A service door, 722 × 2,100 mm, is a tray of 2 mm steel with rims 25 mm deep. By itself it twists when pulled at the handle. We want its back closed by two equal inner skins, one above the other, that make the door stiff.

Datum is the inside corner of the tray at the hinge side. The inside is 718 mm wide, and the skin's inner surface is 23 mm below the rims' edges. Keep a strip of 130 mm free along the closing side, full height, for handle and lock, and 58 mm free at the top and bottom. Nothing may stand above the rims. The door lives in a welding cell, among fume and spatter, and is painted after assembly. Two per door, 120 a year.

Each liner covers half the height left over: 588 × 990 mm. It is 1.5 mm DC01, laser-cut and folded, and is welded to the tray on three sides and to the other liner along the middle. The two flanges there only stand on the skin, as no torch reaches their feet.

Three edges have flanges 23 mm high that stand on the door's skin, so the face comes out flush with the rims. The fourth edge is plain because it meets the hinge-side rim directly. Where the two liners meet, their flanges form a rib across the middle of the door. The flange along the lock strip closes the box on that side.

Closing the section is what stiffens it. A flat 2 mm sheet 722 wide has a torsion constant of 722 × 2³ / 3 = 1,900 mm⁴. The box, 588 wide and 23 deep, has about 1,000,000, some 500 times more. To clear the corners, the flanges stop 3 mm short of the hinge-side rim, and their bends 6 mm short of the face's corners at the lock strip. If the flanges ended with their bends there, the box would be open 6 mm wide at the outer corners and 12 mm where the two liners meet, more than a weld on 1.5 mm sheet bridges well. Fume would get to the bare steel inside, and sealer doesn't hold across 6 or 12 mm with nothing behind it. So beyond their bends the flanges reach on by 4 mm at the lock strip, to 2 mm from the face's corners. Their inner edges lie 0.7 mm apart, at the outer corners and where the liners meet, and a weld closes them. The slots left at these bends and at the rim, some 3 mm wide, are filled with paintable seam sealer after welding, before the door is painted.

The model, in FreeCAD:

```python
"""Service liner. The origin is the middle of its face, 294 from the hinge-side rim and 553 from the tray's nearer end, inside.
The face lies on z = 0, level with the rims' edges; +z goes down to the door's skin, and -x is the hinge side."""

import FreeCAD as App
import Part
from FreeCAD import Vector

POST = 50
REAR_POST = 395
SHEET = 2
DOOR_T = 25
HINGE_OFF = 4.5
LINER_T = 1.5
LINER_END = 60
LINER_WING = 4  # where two flanges meet at a corner, they reach on so far beyond their bends, and a weld closes them
SERVICE_H = 2100


def polygon(points):
    return Part.Face(Part.makePolygon(points + points[:1]))


def leg(length, height, short, wing):
    """A flange with its bend, which begins along +x from the origin; it folds out to -y and up to +z."""
    t = LINER_T
    u0, u1, (w0, w1) = short[0], length - short[1], wing
    profile = polygon([Vector(u0, 0, 0), Vector(u1, 0, 0), Vector(u1, 0, t), Vector(u0, 0, t)])
    bend = profile.revolve(Vector(0, 0, 2 * t), Vector(-1, 0, 0), 90)

    high = height - 2 * t
    points = [(u0, 0), *[(u0, 1), (u0 - w0, 1)] * (w0 > 0), (u0 - w0, high),
              (u1 + w1, high), *[(u1 + w1, 1), (u1, 1)] * (w1 > 0), (u1, 0)]
    straight = polygon([Vector(u, -2 * t, 2 * t + v) for u, v in points]).extrude(Vector(0, t, 0))
    return [bend, straight]


SERVICE_SPAN = 2 * REAR_POST - POST


def liner(width, height, edges=(0, 2)):
    """Lies flush with a leaf's rims, with flanges down to its skin. Welded in, it closes the leaf to a box that doesn't twist."""
    x, y = width / 2 - SHEET, height / 2 - LINER_END

    # The face that stays flat: each folded edge lies back by its bend
    back = [2 * LINER_T if k in edges else 0 for k in range(4)]
    x0, x1 = -x + back[3], x - back[1]
    y0, y1 = -y + back[0], y - back[2]
    corners = [Vector(x0, y0, 0), Vector(x1, y0, 0), Vector(x1, y1, 0), Vector(x0, y1, 0)]
    web = Part.makeBox(x1 - x0, y1 - y0, LINER_T, corners[0])

    flanges = []
    for k in edges:
        length = (corners[(k + 1) % 4] - corners[k]).Length
        wing = tuple(LINER_WING * (n % 4 in edges) for n in (k - 1, k + 1))
        place = App.Placement(corners[k], App.Rotation(Vector(0, 0, 1), 90 * k))
        for piece in leg(length, DOOR_T - SHEET, (3, 3), wing):
            flanges.append(piece.transformed(place.toMatrix()))
    return web.multiFuse(flanges).removeSplitter()


SERVICE_W = SERVICE_SPAN - 4 * HINGE_OFF
LOCK_STRIP = 130  # stays open along the service door's free edge, for its handle and lock
SERVICE_LINER_H = SERVICE_H / 2 - LINER_END  # two, whose flanges meet as a rib across the door

result = liner(SERVICE_W - LOCK_STRIP, SERVICE_LINER_H + 2 * LINER_END, edges=(0, 1, 2))
Part.show(result)
```
